- Closes the top of a small camera drone and is its most visible face. 30,000 a year; outdoors, dry.
- Datum: craft's middle, x sideways, y rearward, z up from the floor.
- Body rim at z 57.5, wall 1.2. Half outline: (0, −75.4), (27.7, −68.5), (28.9, −45.3), (26.2, −42.2), (26.2, 48), (23.2, 52).
- At (±20.3, −57) the body has cups, 3.85 wide and 1 deep, with floors at z 52 and a way for a 1.7 mm screw from below.
- Its tail wall has windows at x ±13.5, 3.4 wide, z 46.5 to 48.85.
- A 6 mm power button stands at (0, −25), top at z 63.5. A foam ring on its 8.4 mm flange needs a face at z 59.6.
- Rear hinge plates, y 33.6 to 50.8, reach z 58.9 out to x ±29.6 and z 58.3 at x ±32.8; screw heads on them reach z 60.3.
- The rear arms turn under these plates and reach out past x ±35.5, with their tops at z 57.3. Nothing may hang below z 57.5 there.
- Folded propellers pass over the sides at z 68.7.
- It must come off for repair.

The shell shows and carries little, so it is white ABS from a polished mould, with a 1.2 mm wall.

Two bosses, 3.7 mm at the tip, stand in the body's cups and take the screws from below, so no head shows on top. Their holes are cored up toward the roof so that it doesn't sink. At the tail, two clips 2.8 mm wide drop barbs into the windows; one slide forms both. There is 0.15 mm above each barb, so it drops in before the shell seats. Short lips inside the rim locate the sides.

With solid roots the shell would be 2.5 mm through at the lips and about 2.7 mm at the clips, over twice the wall, and would sink into the polished face. So each lip is a row of cross ribs, and each clip is two prongs with a 1.4 mm gap between them, cored from below up to the roof. Ribs and prongs are 0.7 mm thick at the rim. With their draft the prongs reach 0.8 mm at the roof, about two thirds of the wall, and narrow to 0.5 mm at the barbs.

The crown is arched, and a shoulder on each side rises over the hinge plate and its screws. All of it stays below 67 mm, clear of the folded propellers.

The button sits in a well with its floor at z 61 and a 6.4 mm hole. The 1.4 mm floor gives the foam ring its face at z 59.6, and the button stays below the crown.

The model, in build123d:

```python
"""Top shell."""

import math
from functools import cache
from build123d import *

WALL = 1.2
DRAFT = 0.8
LEAST_DRAFT = 0.55
SMALL, SHELL, HINGE = 1.4, 1.7, 2.2  # thread-forming screws
PILOT = {SMALL: 1.1, SHELL: 1.35, HINGE: 1.75}
CHIN = 43.5
RIM = 57.5
WAIST, TAIL = 26.2, 52
NOSE = [(CHIN, -68, (25.6, -61.7), (26.8, -44)), (49.5, -72.4, (26.9, -65.8), (27.9, -44.8)), (RIM, -75.4, (27.7, -68.5), (28.9, -45.3))]
VENT_Z = (46.5, 55.5)
CLIP_X, CLIP_Y, CLIP_Z, CLIP_W, CLIP_BARB = 13.5, TAIL - WALL - 0.2, 48.7, 2.8, 0.5  # the top shell's two clips in the tail
NOSE_SCREW = (20.3, -57)
NOSE_JOINT = 52
NOSE_BOSS_D = 3.7
CROWN = [(-79, 59.7, 0.3), (-62, 62.4, 2.2), (-44, 64.5, 4.3), (-24, 65.8, 6.2), (-4, 66.3, 6.8), (16, 66.2, 6.6), (36, 65, 5), (56, 62.3, 2.6)]
SPINE = [(8.9, -42), (8.3, 16), (17, 33), (15, 46)]
SPINE_RISE = [-0.6, -0.6, -0.5, 0.35, 0.45, 0.45, 0.4, 0.3]  # over each row of the crown: it grows out of the nose
PANEL_LINE = [(22.8, -44.6), (16.5, -36), (16.3, 15.7), (21, 22.5), (24.3, 22)]
WING = [(22, 27.3), (35.5, 34.5), (35.5, 48.6), (29.5, 53.5), (15, 53.5), (15, 33)]
WING_TOP = [(18.7, 37), (20, 38.2), (20.3, 50.5), (19.5, 51.3), (17, 51.3), (17, 37)]
TAIL_BAND, TAIL_BAND_RISE = (17, 47.4, 52.2), 1  # half width, from y to y
BUTTON_AT = (0, -25)
WELL_D = 11.6
BUTTON_D = 6
WELL_FLOOR = 61
RIB = 0.7  # thickness at the rim of the lips' ribs and the clips' prongs: solid roots would sink into the face
SHELL_LIPS = [(y - RIB / 2, y + RIB / 2) for y in (-35.5, -31.5, -27.5, 4, 9, 14, 19, 24, 29)]  # two rows of cross ribs a side, each from y to y
PRONGS = [CLIP_X + way * (CLIP_W - RIB) / 2 for way in (1, -1)]  # each clip's two prongs


def tan(degrees):
    return math.tan(math.radians(degrees))


def both(half):
    """A closed outline from its half at +x."""
    return [*half, *[(-x, y) for x, y in reversed(half) if x]]


def pairs(*spots):
    return [(side * x, y) for x, y in spots for side in (1, -1)]


def rect(a0, a1, b0, b1):
    return [(a0, b0), (a1, b0), (a1, b1), (a0, b1)]


def flip(points, side):
    return [(side * x, y) for x, y in points]


def spot(point, level, axis):
    """A sketch point in space: sketches across x are (y, z), across y (x, z), across z (x, y)."""
    a, b = point
    return Vector({"x": (level, a, b), "y": (a, level, b), "z": (a, b, level)}[axis])


def inset(points, by):
    """The outline with each side moved inward."""
    ring = [Vector(*p) for p in points]
    way = math.copysign(1, sum(a.cross(b).Z for a, b in zip(ring, ring[1:] + ring[:1])))
    normals = [Vector(0, 0, way).cross((b - a).normalized()) for a, b in zip(ring, ring[1:] + ring[:1])]
    return [tuple(p + (m + n) * (by / (1 + m.dot(n))))[:2] for p, m, n in zip(ring, normals[-1:] + normals, normals)]


def ruled(levels, axis="z"):
    """A straight loft through (level, outline) rows, whose flat sides are true planes."""
    rings = [[spot(p, level, axis) for p in points] for level, points in levels]
    faces = [Face(Wire.make_polygon(ring)) for ring in (rings[0], rings[-1])]
    for low, high in zip(rings, rings[1:]):
        for a, b, c, d in zip(low, low[1:] + low[:1], high[1:] + high[:1], high):
            flat = abs((b - a).cross(d - a).normalized().dot(c - a)) < 1e-8
            faces.append(Face(Wire.make_polygon([a, b, c, d])) if flat else Face.make_surface_from_curves(Edge.make_line(a, b), Edge.make_line(d, c)))
    return Solid(Shell(faces)).fix()


def prism(points, start, end, draft=DRAFT, axis="z"):
    """The outline at start, narrowing by the draft toward end."""
    return ruled([(start, points), (end, inset(points, abs(end - start) * tan(draft)))], axis)


def cone(at, d, start, end, draft=DRAFT, axis="z"):
    """Diameter d at start, narrowing by the draft toward end."""
    a, b = spot(at, start, axis), spot(at, end, axis)
    plane, h = Plane(a, z_dir=b - a), abs(end - start)
    return Solid.make_cone(d / 2, d / 2 - h * tan(draft), h, plane) if draft else Solid.make_cylinder(d / 2, h, plane)


def pad(points, start, end, draft=DRAFT, axis="z"):
    add(prism(points, start, end, draft, axis))


def pocket(points, start, end, draft=DRAFT, axis="z"):
    add(prism(points, start, end, draft, axis), mode=Mode.SUBTRACT)


def bosses(spots, d, tip, root, draft=DRAFT, axis="z"):
    """Round bosses, d across at the tip."""
    add([cone(at, d, tip, root, -draft, axis) for at in spots])


def holes(spots, d, start, end, draft=0, axis="z"):
    add([cone(at, d, start, end, draft, axis) for at in spots], mode=Mode.SUBTRACT)


def pilots(spots, screw, start, end, axis="z"):
    """Cored holes for thread-forming screws."""
    holes(spots, PILOT[screw] + abs(end - start) * tan(LEAST_DRAFT), start, end, LEAST_DRAFT, axis)


def turned(profile, at=(0, 0)):
    """An (r, z) outline revolved about z."""
    return Pos(*at) * Solid.revolve(Face(Wire.make_polygon([(r, 0, z) for r, z in profile])), 360, Axis.Z)


def bowed(z, tip, half):
    """A level outline with a round nose: an arc through the tip between the first points of its two halves."""
    ring = [(x, y, z) for x, y in both(half)]
    return Wire([*Wire.make_polygon(ring, close=False).edges(), Edge.make_three_point_arc(ring[-1], (0, tip, z), ring[0])])


@cache
def crown(wall=0, spine=False):
    """All that lies under the top shell's arched crown, its inner face or its raised spine."""
    rows = []
    for (y, z, drop), rise in zip(CROWN, SPINE_RISE):
        lower = -rise if spine else wall
        left, right, edge = (-32, y, z - lower - drop * (32 / 30) ** 2), (32, y, z - lower - drop * (32 / 30) ** 2), RIM - 8 - lower
        rows.append(Wire([Edge.make_three_point_arc(left, (0, y, z - lower), right), *Wire.make_polygon([right, (32, y, edge), (-32, y, edge), left], close=False).edges()]))
    return Solid.make_loft(rows)


@cache
def skirt(wall=0):
    """The top shell's rim band and the bevels above it; with a wall, the room in them."""
    _, tip, corner, cheek = NOSE[-1]
    rows = [(RIM, tip, [corner, cheek, (WAIST, -42.3), (WAIST, 35), (21, TAIL + 0.6)]),
            (59.2, tip + 0.3, [(27.5, -68.2), (28.7, -45.4), (25.9, -42.2), (25.9, 35), (20.8, TAIL + 0.3)]),
            (68, -72, [(24.5, -65), (24.5, -48), (13.5, -39), (13.5, 33), (12, 45.5)])]
    return Solid.make_loft([bowed(z - 0.6 * wall, y + wall, inset(both(half), wall)[:len(half)]) for z, y, half in rows], ruled=True)


def wing(side, wall=0):
    """The shoulder over a rear hinge; with a wall, the room in it."""
    rows = [(RIM - wall, inset(WING, 0.8 * wall)), (59.3 - 0.8 * wall, inset(WING, 0.3 + 0.8 * wall)), (64 - 1.1 * wall, inset(WING_TOP, 0.3 * wall))]
    return ruled([(z, flip(points, side)) for z, points in rows])


def tail_band(wall=0):
    """The raised band across the tail; with a wall, the room in it."""
    half, y0, y1 = TAIL_BAND
    return Pos(0, 0, TAIL_BAND_RISE) * crown(wall) & prism(inset(rect(-half, half, y0, y1), 0.9 * wall), RIM - wall + 0.5, 67, 3)


@cache
def shell_outside():
    with BuildPart() as outside:
        add(crown() & skirt())
        add(crown(spine=True) & prism(both(SPINE), 60, 68, 12))
        add([wing(1), wing(-1), tail_band()])
    return outside.part


lip, clip = WAIST - WALL - 0.1, CLIP_Y
with BuildPart() as room:
    add(crown(WALL) & skirt(WALL))
    add([wing(1, WALL), wing(-1, WALL), tail_band(WALL)])
    # The button's well, bosses, and the roots of the locating lips and the clips
    add(turned([(0, WELL_FLOOR - 1.4), (5, WELL_FLOOR - 1.4), (WELL_D / 2 + 1.3, 66), (0, 66)], BUTTON_AT), mode=Mode.SUBTRACT)
    holes(pairs(NOSE_SCREW), 3.8, RIM - 1, 66, -DRAFT)
    for side in (1, -1):
        for span in SHELL_LIPS:
            pocket(rect(side * (lip - WALL), side * 27, *span), RIM - 1, 66, -LEAST_DRAFT)
        for x in PRONGS:
            pocket(rect(side * x - RIB / 2, side * x + RIB / 2, clip - 1.15, TAIL), RIM - 1, 66, -LEAST_DRAFT)
with BuildPart() as shell:
    add(shell_outside())
    add(room.part, mode=Mode.SUBTRACT)
    for side in (1, -1):
        for span in SHELL_LIPS:
            pad(rect(side * (lip - WALL), side * lip, *span), RIM + 0.1, RIM - 1.6, 3)
        barb = [(clip - 1.1, RIM + 0.1), (clip - 0.9, CLIP_Z - 2), (clip - 0.2, CLIP_Z - 2), (clip + CLIP_BARB + 0.1, CLIP_Z - 0.4), (clip + CLIP_BARB + 0.1, CLIP_Z), (clip, CLIP_Z), (clip, RIM + 0.1)]
        for x in PRONGS:
            add(prism(barb, -20, 20, 0, "x") & prism(rect(side * x - RIB / 2, side * x + RIB / 2, 45, 55), RIM + 0.2, VENT_Z[0], LEAST_DRAFT))
    bosses(pairs(NOSE_SCREW), NOSE_BOSS_D, NOSE_JOINT, RIM + 0.1)
    pilots(pairs(NOSE_SCREW), SHELL, NOSE_JOINT, NOSE_JOINT + 8)  # cored up to the wall, so that the top doesn't sink
    add(turned([(0, WELL_FLOOR), (3.9, WELL_FLOOR), (4.9, 62.8), (WELL_D / 2 - 0.3, 65), (WELL_D / 2 + 0.6, 67), (0, 67)], BUTTON_AT), mode=Mode.SUBTRACT)
    holes([BUTTON_AT], BUTTON_D + 0.4, RIM, 62)
    for side in (1, -1):  # panel lines
        line = flip(PANEL_LINE, side)
        band = [*inset(line, 0.25), *reversed(inset(line, -0.25))]
        add(prism(band, 58, 68, 0) - Pos(0, 0, -0.25) * (crown() & skirt()), mode=Mode.SUBTRACT)

result = shell.part
```
